This part joins an air clamp's swinging cylinder to its mounting face, and 6,000 are needed a year. Four M8 bolts, 35 mm apart across and 21 mm apart in height, clamp it between their nuts in front and two 4 mm steel flanges behind. The flanges need a flat seat reaching 25 mm to each side of the middle and 21 mm above and below the bolt centre. The cylinder hangs on an axis 92 mm behind the mounting face, level with the bolt centre, and swings 17 degrees on two sleeves of 14.9 mm diameter. Its pads are 56 mm apart, and the collars outside them 66 mm, so the bearings must lie between these. The cylinder pushes nearly vertically with up to 1,260 N, among spatter and oil mist.

A U does the whole job in one piece: a wall for the bolts and two cheeks for the sleeves. I blank and fold it from 4 mm S355MC cold-forming strip in a progressive die, ream the 15 mm bearing holes in line after folding, and paint it black with these holes plugged: a coat of 0.05 mm would take up all of the sleeves' 0.1 mm play.

Outside it is 65 mm wide and inside 57 mm, which leaves 0.5 mm to each pad and each collar. The inside bend radius is 3.2 mm, so the wall stays flat to 25.3 mm from the middle and the flanges just clear the bend.

The cheeks are 42 mm high, as the flanges are. Half the thrust bends each one at the wall with 630 × 88 / 1,176 = 47 MPa, far below yield. Their ends are rounded about the bearing axis and keep 13.5 mm of steel round the holes.

CAD program (build123d, mm):

```python
"""Bracket: x to the rear from the mounting face, y up from the bolt centre, z to the left from the middle."""

from build123d import *

TRUNNION = Vector(92, 0)
BRACKET_WIDTH, BRACKET_HEIGHT, BRACKET_SHEET = 65, 42, 4
BRACKET_BEND = 3.2  # 0.8 x the plate, its least inside radius
BOLT_ACROSS, BOLT_UP = 35, 21  # four M8 bolts
BOLT_HOLE = 8.5
TRUNNION_HOLE = 15
BREAK = 0.3  # lead-in of the bearing holes


def bent_section(corners, thickness, radius, plane=Plane.XY):
    """The section of a bent strip, from the corners of its centre line and the inside radius."""
    with BuildSketch(plane) as section:
        with BuildLine():
            FilletPolyline(*corners, radius=radius + thickness / 2)
        trace(line_width=thickness)
    return section.sketch


def half_section(*corners, rounded=(), radius=0):
    """The (radius, z) outline of a round piece; the corners listed in rounded get the radius."""
    with BuildSketch(Plane.XZ) as section:
        Polygon(*corners, align=None)
        if rounded:
            fillet([section.vertices().sort_by_distance(corner)[0] for corner in rounded], radius)
    return section.sketch


def pin_hole(d, depth):
    """A hole with a lead-in, as a cutter that enters at z = 0."""
    return revolve(half_section((0, 0), (d / 2 + BREAK, 0), (d / 2, -BREAK), (d / 2, -depth), (0, -depth)))


cheek, wall, end = (BRACKET_WIDTH - BRACKET_SHEET) / 2, BRACKET_SHEET / 2, TRUNNION.X + BRACKET_HEIGHT / 2
section = bent_section([(end, cheek), (wall, cheek), (wall, -cheek), (end, -cheek)], BRACKET_SHEET, BRACKET_BEND, Plane.XZ)
bearing = pin_hole(TRUNNION_HOLE, BRACKET_SHEET)
with BuildPart() as bracket:
    extrude(section, BRACKET_HEIGHT / 2, both=True)
    with BuildSketch():
        SlotCenterPoint((0, 0), TRUNNION, BRACKET_HEIGHT)
    extrude(amount=BRACKET_WIDTH, both=True, mode=Mode.INTERSECT)
    with Locations(*[Pos(TRUNNION) * Rot(turn, 0, 0) * Pos(0, 0, BRACKET_WIDTH / 2) for turn in (0, 180)]):
        add(bearing, mode=Mode.SUBTRACT)
    with BuildSketch(Plane.YZ):
        with GridLocations(BOLT_UP, BOLT_ACROSS, 2, 2):
            Circle(BOLT_HOLE / 2)
    extrude(amount=BRACKET_SHEET, mode=Mode.SUBTRACT)

result = bracket.part
```
